The fishing line's attachment at the stern of a towing drone. The line ends in a clip with a 4 mm pin, and the angler picks one of several heights, at least 40 mm apart from lowest to highest.

Datum: the stern's tip on the centre plane; x aft, z up, in mm.
- Two 12 mm stainless studs point aft and 34° upward. Resin fixes them in the plastic hull, once the part and the sleeves are on them. Their ends are at (0, 5.5) and (-25.3, 36.7). A 15 mm rubber sleeve round each ends flush with it.
- The hull's upper profile passes about (-5, 14), (-14, 25), (-30, 40) and (-50, 52), its lower one about (-4, -12).

The line breaks at 1,300 N. It pulls straight astern, from any of the heights. The part mustn't chafe the line or touch the hull hard, and it lives in salt water. Quantity: 300 a year.

The pull lies in the centre plane, so an upright plate takes it edge on. I cut it from 5 mm 316 by laser and weld it to the studs' ends on two flats of its inner edge. That is done before the sleeves go on and the studs go into the hull, as the heat would burn the rubber and melt the plastic. The rest of that edge follows the stern with about 0.3 mm of room, 0.1 mm at the closest, just below the lower notch, and notches 15.2 mm wide clear the rubber sleeves.

The back is an arc of 126 mm radius. Seven 4.5 mm holes follow it at 121 mm radius, 5.5° apart, and cover 51 mm of height. The second and the sixth lie nearly in line with the studs, so even the end holes overhang little.

Outside each hole 2.75 mm of metal remains. Tear-out gives 1,300 / (2 x 2.75 x 5) = 47 MPa in shear, well within 316. Tumbling rounds the holes for the line.

The weak direction is sideways. A pull square to the plate is estimated to bend it at about 1.1 kN, which is still to be tested.

CAD program (FreeCAD, mm):

```python
"""Tow eye. In the craft's frame, from the stern's tip. It stands on two studs, each welded to a flat of its edge, and isn't moulded in"""

import math
import FreeCAD as App
import Part
from FreeCAD import Vector

LENGTH, BOW_ROUND, STERN_ROUND = 1286, 14, 50
WALL = 4
BODY = [(0, 10, 219, 229, 239), (70, 34, 193, 226, 259), (170, 66, 166, 225, 284), (290, 89, 152, 229, 308),
        (450, 98, 150, 233, 320), (700, 99, 151, 236, 322), (900, 101, 151, 233, 313), (1050, 89, 148, 217, 287),
        (1180, 66, 144, 196, 249), (LENGTH, 36, 152, 183, 212)]
RIDGE = [(0, 0, 1.5, 1.5, 9, 17, 55), (170, 0, 9, 9, 8, 16, 58), (240, 0, 11, 11, 7, 15, 60), (340, 19, 12, 11, 7, 54, 66),
         (450, 47, 10, 10, 6, 82, 70), (580, 69, 9, 10, 6, 88, 70), (685, 74, 10, 10, 6, 88, 67), (750, 74, 29, 9, 5, 85, 46),
         (820, 75, 63, 8, 5, 85, 17), (900, 67, 94, 8, 5, 89, 6), (960, 62, 77, 8, 7, 86, 12), (1020, 51, 43, 9, 4, 72, 30),
         (1100, 28, 23, 11, 5, 52, 46), (1190, 11, 17, 11, 7, 32, 55), (LENGTH, 0, 6, 6, 8, 16, 58)]
EYE_T, EYE_Z = 5, 183
STUD_D = 12
STUD_L = 30
STUD_AT, STUD_SLOPE, STUD_PITCH, STUD_BACK = (1286, 188.5), 34, 40, 3.5  # two parallel studs, under the second and the sixth hole: the lower one's end, and from it to the upper
STUD_SEAL = (STUD_D, 15, 12)
EYE_CENTRE, EYE_R, EYE_FOOT, EYE_TOP = (1190, 128), 126, 169, 59  # the plate's back is an arc, from its foot up to this angle
EYE_ROW_R, EYE_HOLE_D, EYE_HOLES, EYE_FIRST, EYE_STEP = 121, 4.5, 7, 25, 5.5  # any of them bears the line


def faired(rows, x):
    """The sizes at station x, on curves that pass through the rows and never overshoot them."""
    rates = [[(v - u) / (b[0] - a[0]) for u, v in zip(a, b)] for a, b in zip(rows, rows[1:])]
    slopes = [rates[0], *([2 * p * q / (p + q) if p * q > 0 else 0 for p, q in zip(a, b)] for a, b in zip(rates, rates[1:])), rates[-1]]
    k = max(0, sum(r[0] <= x for r in rows[:-1]) - 1)
    h = rows[k + 1][0] - rows[k][0]
    t = (x - rows[k][0]) / h
    return [(1 + 2 * t) * (1 - t) ** 2 * a + t * (1 - t) ** 2 * h * p + t * t * (3 - 2 * t) * b + t * t * (t - 1) * h * q
            for a, b, p, q in zip(rows[k], rows[k + 1], slopes[k], slopes[k + 1])][1:]


def hull_section(x):
    """The outline at station x as runs of (y, z): bilge, shoulder, flank, deck edge and crown, then the other side."""
    beam, keel, mid, top = faired(BODY, x)
    rise, deck, edge, *angles = faired(RIDGE, x)
    crown, flank, foot = map(math.radians, angles)
    steps, high = [k / 6 for k in range(7)], top - mid
    bilge = [(-beam * math.cos(math.pi * k / 12), mid - (mid - keel) * math.sin(math.pi * k / 12)) for k in range(13)]
    shoulder = [(beam * math.cos(foot * t), mid + high * math.sin(foot * t)) for t in steps]
    camber = [(deck * (1 - 2 * t), top + rise - deck * math.tan(crown) / 2 * (1 - 2 * t) ** 2) for t in steps]
    r = edge / (math.sin(flank) - math.sin(crown))
    corner = [(deck + r * (math.sin(a) - math.sin(crown)), camber[0][1] + r * (math.cos(a) - math.cos(crown))) for a in (flank + (crown - flank) * t for t in steps)]
    a, b, leave = shoulder[-1], corner[0], math.atan2(high * math.cos(foot), beam * math.sin(foot))
    pull = math.dist(a, b) / 3
    poles = [a, (a[0] - pull * math.cos(leave), a[1] + pull * math.sin(leave)), (b[0] + pull * math.cos(flank), b[1] - pull * math.sin(flank)), b]
    blend = [tuple(sum(math.comb(3, k) * t ** k * (1 - t) ** (3 - k) * p[i] for k, p in enumerate(poles)) for i in (0, 1)) for t in steps]
    runs = [bilge, shoulder, blend, corner, camber, *([(-y, z) for y, z in run[::-1]] for run in (corner, blend, shoulder))]
    full = math.sqrt(1 - max(0, 1 - x / BOW_ROUND, 1 - (LENGTH - x) / STERN_ROUND) ** 2)
    return [[(y * full, mid + (z - mid) * full) for y, z in run] for run in runs]


def set_in(ring_at, place, wall):
    """The ring of points at that place of a skin, moved square to the skin by wall."""
    ring, before, after = (ring_at(place + step) for step in (0, -0.1, 0.1))
    across = [(p - o).normalize() * (q - p).Length + (q - p).normalize() * (p - o).Length
              for o, p, q in zip(ring[-1:] + ring[:-1], ring, ring[1:] + ring[:1])]
    return [p - t.cross(b - a).normalize() * wall for p, t, a, b in zip(ring, across, before, after)]


def hull_ring(x):
    return [Vector(x, *p) for run in hull_section(x) for p in run[:-1]]


STUD_TURN = App.Rotation(Vector(0, -1, 0), STUD_SLOPE)
STUD_ENDS = [Vector(STUD_AT[0], 0, STUD_AT[1]) + STUD_TURN.multVec(Vector(-k * STUD_BACK, 0, k * STUD_PITCH)) for k in (0, 1)]


def side_point(x, z):
    """A point on the plate's side, from which it is extruded along y."""
    return Vector(x, -EYE_T / 2, z)


def stern_line(x, side):
    """The hull's profile at station x, on top (1) or below (-1), with 0.3 of room."""
    p = set_in(hull_ring, x, -0.3)[33 if side > 0 else 6]
    return side_point(p.x, p.z)


def eye_point(radius, angle):
    return side_point(EYE_CENTRE[0] + radius * math.cos(math.radians(angle)), EYE_CENTRE[1] + radius * math.sin(math.radians(angle)))


def stud_box(end, start, length, width):
    """A box through the plate, along the stud's axis from start and centred on it."""
    box = Part.makeBox(length, EYE_T, width, Vector(start, -EYE_T / 2, -width / 2))
    return box.transformed(App.Placement(end, STUD_TURN).toMatrix())


upper, lower = [stern_line(LENGTH - x, 1) for x in (50, 30, 14, 5, 1.1)], [stern_line(LENGTH - x, -1) for x in (1.1, 2.4, 4)]
heel_angle = math.degrees(math.asin((EYE_FOOT - EYE_CENTRE[1]) / EYE_R))
heel, middle, top = (eye_point(EYE_R, angle) for angle in (heel_angle, (heel_angle + EYE_TOP) / 2, EYE_TOP))
foot = side_point(lower[-1].x + 2, EYE_FOOT)
side = Part.Wire([curve.toShape() for curve in (
    Part.Arc(*upper[:3]),
    Part.Arc(*upper[2:]),
    Part.Arc(upper[-1], side_point(LENGTH, EYE_Z), lower[0]),
    Part.Arc(*lower),
    Part.LineSegment(lower[-1], foot),
    Part.LineSegment(foot, heel),
    Part.Arc(heel, middle, top),
    Part.LineSegment(top, upper[0]))])
plate = Part.Face(side).extrude(Vector(0, EYE_T, 0))
plate = plate.makeFillet(3, [max(plate.Edges, key=lambda e: e.BoundBox.XMin)])  # heel
plate = plate.makeFillet(10, [max(plate.Edges, key=lambda e: e.BoundBox.ZMin)])  # top

plate = plate.multiFuse([stud_box(end, 0, WALL, STUD_D) for end in STUD_ENDS]).removeSplitter()
plate = plate.cut([stud_box(end, -STUD_L, STUD_L, STUD_SEAL[1] + 0.2) for end in STUD_ENDS])
plate = plate.cut([Part.makeCylinder(EYE_HOLE_D / 2, EYE_T, eye_point(EYE_ROW_R, EYE_FIRST + k * EYE_STEP), Vector(0, 1, 0))
                   for k in range(EYE_HOLES)]).removeSplitter()

result = plate.translated(Vector(-LENGTH, 0, -EYE_Z))
Part.show(result)
```
